An aluminium pump impeller is clamped on a steel shaft, but the shaft's shoulder is too narrow for it to sit on directly. A piece between them must spread the load.

- Shaft: 12 mm across, with a shoulder whose flat reaches 15 mm.
- Impeller hub: 22 mm across at its end, bored 12 mm with a 0.3 mm chamfer and a 4 mm keyway.
- Distance from shoulder to hub: 4 mm. It sets the running gap of the impeller, which is only 1 mm.
- Clamping force: about 10 kN from an M10 nut.
- It runs in clean hydraulic oil at 2,770 rpm.
- It must slip on by hand.
- 1,500 a year.

On the shoulder's small flat, 10 kN gives about 180 MPa, too much for a cast aluminium hub but not for steel. A plain ring of free-cutting steel takes that pressure on one face and passes it on over a larger one.

At 22 mm across, the ring covers the hub's end, about 248 mm² after chamfer and keyway, so the hub sees 40 MPa. The load widens from 15 to 22 mm, 3.5 mm on each side, and the 4 mm thickness allows that at 45 degrees.

The bore is 12.03 mm, a hand fit that keeps the ring centred. A 0.2 mm chamfer on the shoulder side clears the corner of the shaft. The ring is drilled, reamed and parted off from bright bar, then faced, since its thickness sets the impeller's gap.

CAD program (CadQuery, mm):

```python
"""Impeller spacer."""

import cadquery as cq

IMPELLER_BORE = 12
SPACER_D, SPACER_T, SPACER_PLAY, SPACER_EDGE = 22, 4, 0.03, 0.2  # steel; the nut's 20 N m press it with 180 MPa on the shaft and 40 on the hub

spacer = (
    cq.Workplane("XY")
    .circle(SPACER_D / 2)
    .circle((IMPELLER_BORE + SPACER_PLAY) / 2)
    .extrude(SPACER_T)
    .faces("<Z")
    .edges(cq.selectors.RadiusNthSelector(0))
    .chamfer(SPACER_EDGE)
)

result = spacer
```
